A small spindle drive in a handheld dispenser hangs on this block, which holds its motor, bearings and guide rods in line and passes 45 N of stall thrust, either way, to the housing. Datum is the screw's axis and the face toward the gears: two flanged bearings (9 mm, flange 10.3 × 1) sit flange outward with 6 mm between the flanges; the motor (15 mm, 6 mm pilot, M1.6 screws 5 mm either side) lies 14.45 mm in front, on the far side; two 2.5 mm rods start 2.5 mm behind the face, 6.5 mm in front of the axis and 7 mm either side. The housing offers grooves 2.54 mm wide at the mouth, narrowing to 2.42 mm at 5 mm behind the axis, about 14 mm either side of the axis, and two 2 mm screws 11.5 mm either side, 5 mm behind the face. The moving carriage, whose boss reaches 6.4 mm behind the axis, must stop at 12.4 mm. 8,000 blocks a year are needed.

Parallel bores matter most here, because rods that run askew would jam the carriage. The block is moulded in PBT-GF30, which is stiff and keeps its size. The seats for bearings and rods are moulded 0.4 mm small, then drilled and reamed in one jig, which also takes the holes for the housing screws.

The body is a 2.3 mm plate with raised bosses in place of a thick lump. Its edges enter the housing's grooves level with the screw, so the thrust goes straight into the housing and the two screws only hold the block in place. They pass through flat ears on the same level. The grooves meet the thrust first: their walls lean in by 0.6°, over 8 mm on the gears' side and 3.7 mm on the other, so 5 mm behind the axis the plate's 0.12 mm of play is down to 0.04 and 0.08 mm. If the plate tips along the leaning wall, the ears move up to 0.08 + 5 × tan 0.6° = 0.13 mm at the axis. The screws have 0.2 mm either way in their 2.4 mm holes, which leaves 0.07 mm for the scatter of moulded parts; in 2.2 mm holes they would have only 0.1 mm and could meet the thrust first.

The bearing boss is 5.95 long between flanges 6 apart, which leaves 0.05 mm of play, so that the inner rings can meet. Bores of 2.48 grip the rods over 6 mm. The motor's pilot hole has 0.1 mm of play, and a post behind the bearings stops the carriage at 12.4 mm.

The model, in CadQuery:

```python
"""Motor block. Z along the lead screw, from the gears' side; X toward the back. With stock, as moulded: smaller seats and no holes in the ears."""

import cadquery as cq

RIB_DRAFT = 0.6
SIDES = (1, -1)
CLEAR = 2.4  # wide enough to leave the thrust to the grooves
AXIS_Y = 26
STROKE = 52.5
MODULE = 0.4
PINION_TEETH = 12
WHEEL_TEETH = 60
MESH_PLAY = 0.05
MOTOR_Y = AXIS_Y - MODULE * (PINION_TEETH + WHEEL_TEETH) / 2 - MESH_PLAY
MOTOR_PILOT = 6
MOTOR_SCREW_Z = 5
BLOCK_X, BLOCK_Y, BLOCK_T, BLOCK_L, EAR_Z, EAR_T = 36, 6, 2.3, 5.95, 13.9, 2
BLOCK_SCREWS = [(41, s * 11.5) for s in SIDES]
BEARING_D = 9
BEARING_SEAT = 8.97
ROD_D = 2.5
ROD_SEAT = 2.48
ROD_GRIP = 6
ROD_X = 38.5
ROD_Y = 19.5
ROD_Z = 7
MAGNET_X = 104
MAGNET_RING = 6.2
stock = 0

motor, rod = MOTOR_Y - AXIS_Y, ROD_Y - AXIS_Y
rods = [(rod, s * ROD_Z) for s in SIDES]
side = [(BLOCK_Y - AXIS_Y, 6), (-3, EAR_Z), (4.5, EAR_Z), (7, 4)]
plate = cq.Workplane("XY").polyline(side + [(x, -y) for x, y in reversed(side)]).close().extrude(BLOCK_T)

top = cq.Workplane("XY", origin=(0, 0, BLOCK_T))
# ears that are screwed to the rear shell
ears = (
    top.pushPoints([(0, z) for _, z in BLOCK_SCREWS])
    .rect(EAR_T + 0.05, 4.7)
    .extrude(BLOCK_SCREWS[0][0] + 2.8 - BLOCK_X - BLOCK_T, taper=RIB_DRAFT)
)
bearing_boss = top.circle(BEARING_D / 2 + 1.25).extrude(BLOCK_L - BLOCK_T, taper=RIB_DRAFT)
rod_bosses = (
    top.pushPoints(rods)
    .circle(ROD_D / 2 + 0.95)
    .extrude(ROD_X + ROD_GRIP - BLOCK_X - BLOCK_T, taper=RIB_DRAFT)
)
# upper stop of the carriage
stop = (
    top.pushPoints([(6.1, 0)])
    .rect(1.7, 4)
    .extrude(MAGNET_X - MAGNET_RING / 2 - STROKE - BLOCK_X - BLOCK_T, taper=RIB_DRAFT)
)
block = plate.union(ears).union(bearing_boss).union(rod_bosses).union(stop)

block = block.cut(cq.Workplane("XY").circle((BEARING_SEAT - stock) / 2).extrude(BLOCK_L))
block = block.cut(cq.Workplane("XY").center(motor, 0).circle(MOTOR_PILOT / 2 + 0.05).extrude(BLOCK_T))
block = block.cut(
    cq.Workplane("XY")
    .pushPoints([(motor, s * MOTOR_SCREW_Z) for s in SIDES])
    .circle(0.9)
    .extrude(BLOCK_T)
)
block = block.cut(
    cq.Workplane("XY", origin=(0, 0, ROD_X - BLOCK_X))
    .pushPoints(rods)
    .circle((ROD_SEAT - stock) / 2)
    .extrude(ROD_GRIP + 1)
)
if not stock:
    block = block.cut(
        cq.Workplane("YZ")
        .pushPoints([(z, x - BLOCK_X) for x, z in BLOCK_SCREWS])
        .circle(CLEAR / 2)
        .extrude(EAR_T, both=True)
    )

result = block
```
